A racing drone's video aerial stands at the tail and snags on branches and gates. Its holder fits between two plates. Datum: frame centre and the lower plate's upper face; tail toward +x.

- Two knurled 5 mm posts stand at (26, ±10) mm; the upper plate lies at z = 25. Its tail edge has a V-notch, from about x = 32 at y = ±6 in to x = 28.5 at y = 0. The holder slides down the posts before that plate goes on.
- It holds an SMA jack, 1/4-36 thread, 11 mm long, with a hexagon 8 mm across flats. The aerial screws on by 4.5 mm.
- The aerial's nut is 11 mm across and 9 mm long, and is tightened by fingers.
- The jack must stay in place without the aerial; its lead runs forward.
- Aerial and snag load point 45° up and back; the load is 30 N.
- Propellers of 64.75 mm radius turn about (67.2, ±67.2), with blades at z = 18 to 25.
- 500 a year.

The holder should yield to a snag yet keep its grip, so it is moulded in TPU. Four collars with 4.8 mm bores stretch over the posts, a pair low and a pair high. The upper collars end at z = 24.7, so the upper plate stops the part after it has risen 0.3 mm. The tube's mouth reaches z = 26.7 in that plate's notch, about 1.5 mm clear of its edge.

The 30 N pull crosses the posts' plane near z = 8.5, between the collars. The lower pair takes about 14 N, or 7 / 13.5 = 0.5 MPa in each collar's walls.

The jack's hexagon sits in a 7.8 mm pocket open toward the nose for its lead. Between it and the aerial is a 7 mm bulkhead: 11 − 4.5 = 6.5 mm would just fit, so the nut squeezes it by 0.5 mm. The 6.0 mm hole, drilled after moulding, grips the thread.

A 12 mm cup, 4.5 mm deep, leaves half the nut out for fingers. The tube clears the blades by about 0.9 mm.

CAD program (build123d, mm):

```python
"""Antenna socket."""

import math
from build123d import *

LEAD_IN = 0.3
POST_L = 25.0
POST_X, POST_Y = 26.0, 10.0
POST_D = 5.0
TILT = 45  # video antenna, above the horizontal
SOFT_PLAY = 0.3  # between a mount and what it must clear
SQUEEZE = 0.2  # a seat is this much under what it grips
COLLAR_D, COLLAR_BORE = 7.8, POST_D - SQUEEZE
SOCKET_MOUTH = (38.8, 21.3)
SOCKET_D, SOCKET_NECK = 15.2, 3.5
SOCKET_BORE, SOCKET_DEPTH = 12.0, 4.5  # half of the antenna's nut stands out, for the fingers
SMA_FLATS, SMA_THREAD_L, SMA_ENGAGED_L = 8.0, 11.0, 4.5  # SMA bulkhead jack, 1/4-36, and how far a plug screws onto it
SMA_HOLE_D, SMA_SEAT = 6.0, SMA_FLATS - SQUEEZE  # they grip the thread and the hexagon, so that the jack stays without an antenna
BULKHEAD_T = SMA_THREAD_L - SMA_ENGAGED_L + 0.5  # the antenna's nut squeezes it against the hexagon
SOCKET_BODY, SOCKET_BODY_R, SOCKET_SHOULDER = 18.0, 4.5, 7.0
SOCKET_WALL_X, SOCKET_WALL_T = POST_X + POST_D / 2 + SOFT_PLAY, 1.1
SOCKET_WEB_W = 12.0  # fills the room between the standoffs, round the jack's hexagon
SOCKET_H, SOCKET_WALL_H = POST_L - SOFT_PLAY, 23.5
SOCKET_COLLARS = [(0, 4.5), (18.8, SOCKET_H)]
UNDERSIDE = Plane((0, 0, 0), x_dir=(1, 0, 0), z_dir=(0, 0, -1))
FRONT_POSTS, REAR_POSTS = ([(i * POST_X, -POST_Y), (i * POST_X, POST_Y)] for i in (-1, 1))


def tilted(mouth, way, depth=0.0):
    """The plane across a tilted socket, depth below its mouth; way is -1 toward the nose. Its x points upward, its z out of the mouth."""
    c, s = math.cos(math.radians(TILT)), math.sin(math.radians(TILT))
    return Plane((mouth[0], 0, mouth[1]), x_dir=(-way * s, 0, c), z_dir=(way * c, 0, s)).offset(-depth)


def jack_pocket():
    """Holds the jack's hexagon by two flats, and opens toward the nose for its lead."""
    with BuildPart(mode=Mode.PRIVATE) as pocket:
        with BuildSketch(tilted(SOCKET_MOUTH, 1, SOCKET_DEPTH + BULKHEAD_T)) as seat:
            RegularPolygon(SMA_SEAT / 2, 6, major_radius=False)
        extrude(amount=-POST_L)
        extrude(seat.sketch, amount=POST_L, dir=(-1, 0, 0))
    return pocket.part


drilled = True

with BuildPart() as socket:
    # Tube, shoulder and square body
    with BuildSketch(tilted(SOCKET_MOUTH, 1)):
        Circle(SOCKET_D / 2)
    extrude(amount=-SOCKET_NECK)
    with BuildSketch(tilted(SOCKET_MOUTH, 1, SOCKET_NECK)):
        Circle(SOCKET_D / 2)
    with BuildSketch(tilted(SOCKET_MOUTH, 1, SOCKET_SHOULDER)):
        RectangleRounded(SOCKET_BODY, SOCKET_BODY, SOCKET_BODY_R)
    loft()
    with BuildSketch(tilted(SOCKET_MOUTH, 1, SOCKET_SHOULDER)):
        RectangleRounded(SOCKET_BODY, SOCKET_BODY, SOCKET_BODY_R)
    extrude(amount=-POST_L)
    split(bisect_by=Plane.YZ.offset(SOCKET_WALL_X), keep=Keep.TOP)
    split(bisect_by=Plane.XY, keep=Keep.TOP)
    # Wall, web and collars on the standoffs
    with Locations((SOCKET_WALL_X, 0, 0)):
        Box(SOCKET_WALL_T, 2 * POST_Y, SOCKET_WALL_H, align=(Align.MIN, Align.CENTER, Align.MIN))
        Box(POST_D / 2, SOCKET_WEB_W, SOCKET_WALL_H, align=(Align.MAX, Align.CENTER, Align.MIN))
    for low, high in SOCKET_COLLARS:
        with BuildSketch(Plane.XY.offset(low)):
            with Locations(*REAR_POSTS):
                Circle(COLLAR_D / 2)
            with Locations((SOCKET_WALL_X, 0)):
                Rectangle(POST_D / 2, 2 * POST_Y, align=(Align.MAX, Align.CENTER))
        extrude(amount=high - low)
    with Locations(UNDERSIDE), Locations(*REAR_POSTS):
        CounterSinkHole(COLLAR_BORE / 2, COLLAR_BORE / 2 + LEAD_IN, SOCKET_H, 90)
    # Seats for the antenna and its jack
    add(jack_pocket(), mode=Mode.SUBTRACT)
    with Locations(tilted(SOCKET_MOUTH, 1)):
        Hole(SOCKET_BORE / 2, SOCKET_DEPTH)
        if drilled:
            Hole(SMA_HOLE_D / 2, SOCKET_DEPTH + BULKHEAD_T)

result = socket.part
```
